- Upholstery of a model wheelchair's seat; it's what people see and touch.
- Goes over a foam pad 10 high: flat top 86 × 88, each side falling in an 18 mm arc to a foot of 118 × 120, with mitred corners.
- Under the pad is a board of 118 × 120 × 3, its lower edges rounded 1.5. Only the board's underside is free for fixing the cover.
- In the middle of that underside a land of 83 × 85 stands 1 proud. It must stay bare for another glue joint, and the cover should finish level with it.
- The finished seat rests on the cover's folded edges, under a hand of up to 50 N.
- Finished size at most 121 × 123.
- No sewing. 10 a year.

The land stands 1 mm proud, so 1 mm leather finishes level with it. Over the 118 × 120 mm board the same thickness gives 120 × 122 mm outside.

The cover is one piece: a flat middle with a flap on each side. Each flap follows the pad's arc, turns down the board's edge and folds under it. Since every side of the pad curves in one direction only, the leather bends without stretching, and the laser can cut the whole outline flat with no pattern tooling.

The flap ends are mitred so that neighbours come together at the corners, on top and underneath, without a double layer. Each is cut 0.45 mm short of the mitre line, measured along the flap's width, so the edges don't ride up on each other. They therefore don't quite meet: the seam is 0.64 mm wide on the inside, and since the ends are cut square to the leather, it opens on the outside to 1.8 mm low on the shoulder and about 2 mm round the board's edge. The pad and the board's corners show there, so both are near-black like the leather. The hems reach 18 mm in from the outer edge, which leaves 0.5 mm to the land.

The part in CadQuery (millimetres):

```python
"""Seat cover."""

import math
import cadquery as cq

SHEET = 3
BOX_W = 122
HIDE, FOAM, SHOULDER_R, SHOULDER_TURN, CORE_R, SEAM = 1, 10, 18, 55, 1.5, 0.45
WRAP = 18
SHOULDER_FLAT = (FOAM - SHOULDER_R + (SHOULDER_R - CORE_R) * math.cos(math.radians(SHOULDER_TURN))) / math.sin(math.radians(SHOULDER_TURN))
CUSHION_FOLDS = [(SHOULDER_R, SHOULDER_TURN, SHOULDER_FLAT), (CORE_R, 90 - SHOULDER_TURN, SHEET - CORE_R),  # radius, angle, the flat after it
                 (CORE_R, 90, WRAP - HIDE - CORE_R)]
SEAT_L = 120


def fold_line(folds):
    """A cover's inside in section, outward from the edge of its flat top: start, middle and end of each fold, and the end of the flat after it."""
    x = z = slope = 0
    line = []
    for radius, angle, flat in folds:
        centre = (x - radius * math.sin(slope), z - radius * math.cos(slope))
        slopes = [slope + part * math.radians(angle) for part in (0, 0.5, 1)]
        arc = [(centre[0] + radius * math.sin(s), centre[1] + radius * math.cos(s)) for s in slopes]
        slope = slopes[-1]
        x, z = arc[-1][0] + flat * math.cos(slope), arc[-1][1] - flat * math.sin(slope)
        line.append((*arc, (x, z)))
    return line


def flat_top(length, width, folds):
    """Half the length and half the width of what stays flat."""
    run = HIDE + max(x for fold in fold_line(folds) for x, _ in fold)
    return length / 2 - run, width / 2 - run


def cover_flap(half, folds):
    """One flap as it lies when folded, out along x from an edge of this half length; its ends are mitred, and cut square to the leather."""
    reach = WRAP + SHOULDER_R
    back = min(WRAP, half - 2 * SEAM)
    section = cq.Workplane("XZ").moveTo(0, 0)
    for _, middle, end, flat_end in fold_line(folds):
        section = section.threePointArc(middle, end).lineTo(*flat_end)
    mitres = (
        cq.Workplane("XY")
        .polyline([(x, side * (half - SEAM + x)) for x, side in ((-back, -1), (reach, -1), (reach, 1), (-back, 1))])
        .close()
        .extrude(reach, both=True)
    )
    core = section.close().extrude(half + reach, both=True).intersect(mitres)
    # the folds and flats, without the mitred ends and the face that closes the section
    inside = core.faces("(#Y or %CYLINDER) exc <X").vals()
    panels = [cq.Solid.makeSolid(face.thicken(HIDE).Shells()[0]) for face in inside]
    return cq.Workplane(obj=panels[0].fuse(*panels[1:]).clean())


length = SEAT_L
width = BOX_W
folds = CUSHION_FOLDS
top = FOAM

a, b = flat_top(length, width, folds)
flaps = [(a, cover_flap(b, folds), 0), (b, cover_flap(a, folds), 90)]
hide = cq.Workplane("XY", origin=(0, 0, top)).box(2 * a, 2 * b, HIDE, centered=(True, True, False))
for out, flap, angle in flaps:
    for turn in (angle, angle + 180):
        hide = hide.union(flap.translate((out, 0, top)).rotate((0, 0, 0), (0, 0, 1), turn))

result = hide
```
